- Keeps the far edge of a steel strap in line where it leaves the front of a hand strapping tool.
- It must serve 19 mm strap and, after a refit without extra pieces, 16 mm strap on the same centre line.
- Datum: the axis of an M4 tapped hole in the tool's foot, 5 mm above the floor.
- Strap edge, sideways from that axis: 1.25 mm for wide strap, 2.75 mm for narrow, both on the same side.
- The strap passes 11 to 16 mm above the floor.
- Seat in the foot: a pocket 13.8 mm wide, centred on the hole, 5 mm deep along the strap and open upward. Nothing may stand below the floor.
- The strap's edge rubs on it, in rain and grit, some 250,000 times.
- 2,000 a year.

Two strap edges 1.5 mm apart, one fixed screw hole and no spare pieces: that calls for a plate that can be turned over. The finger is 4 mm wide and sits 0.75 mm off the screw's axis, so its faces lie 1.25 and 2.75 mm from it. Turning the plate swaps them.

The plate is 5 mm thick and fills the pocket's depth. Its foot is 13.5 mm wide, so the pocket's sides keep it from twisting on its single screw. The foot ends at 10.5 mm, below the strap, and the finger runs on to 21 mm, well above it.

The hole is countersunk from both faces. At 8.4 mm each, the two sinks leave 1.1 mm of straight hole between them; the screw's head stands about 0.3 mm proud. I cut the outline from C45 plate and harden it against the strap's edge.

The part in CadQuery (millimetres):

```python
"""Front guide, drawn lying flat: x runs sideways from the screw's axis, y up from the tool's floor (the screw is at y = 5), z along the strap."""

import cadquery as cq

STRAP_W, NARROW_W = 19, 16
GUIDE_STEP = (STRAP_W - NARROW_W) / 2
GUIDE_T, FINGER_W, FINGER_OFFSET, GUIDE_SCREW_Z = 5, 4, GUIDE_STEP / 2, 5
FRONT_GUIDE_W = 13.5
GUIDE_SINK = 8.4
CLEARANCE = {4: 4.5, 6: 6.6, 8: 9}

width = FRONT_GUIDE_W
height = 21
shoulder = 10.5

left, right = FINGER_OFFSET - FINGER_W / 2, FINGER_OFFSET + FINGER_W / 2
guide = (
    cq.Workplane("XY")
    .polyline([
        (-width / 2, 0.2), (width / 2, 0.2), (width / 2, shoulder), (right, shoulder),
        (right, height), (left, height), (left, shoulder), (-width / 2, shoulder),
    ])
    .close()
    .extrude(GUIDE_T)
)

# Finger roots, finger tip, then the outer corners
guide = (
    guide.edges("|Z")
    .edges(cq.selectors.BoxSelector((left - 0.1, shoulder - 0.1, -1), (right + 0.1, shoulder + 0.1, GUIDE_T + 1)))
    .fillet(0.5)
)
guide = guide.edges("|Z and >Y").fillet(0.8)
guide = guide.edges("|Z and (<X or >X)").fillet(1)

# Screw hole, countersunk from both sides
for side in (">Z", "<Z"):
    guide = (
        guide.faces(side)
        .workplane(origin=(0, GUIDE_SCREW_Z, 0))
        .cskHole(CLEARANCE[4], GUIDE_SINK, 90)
    )

result = guide
```
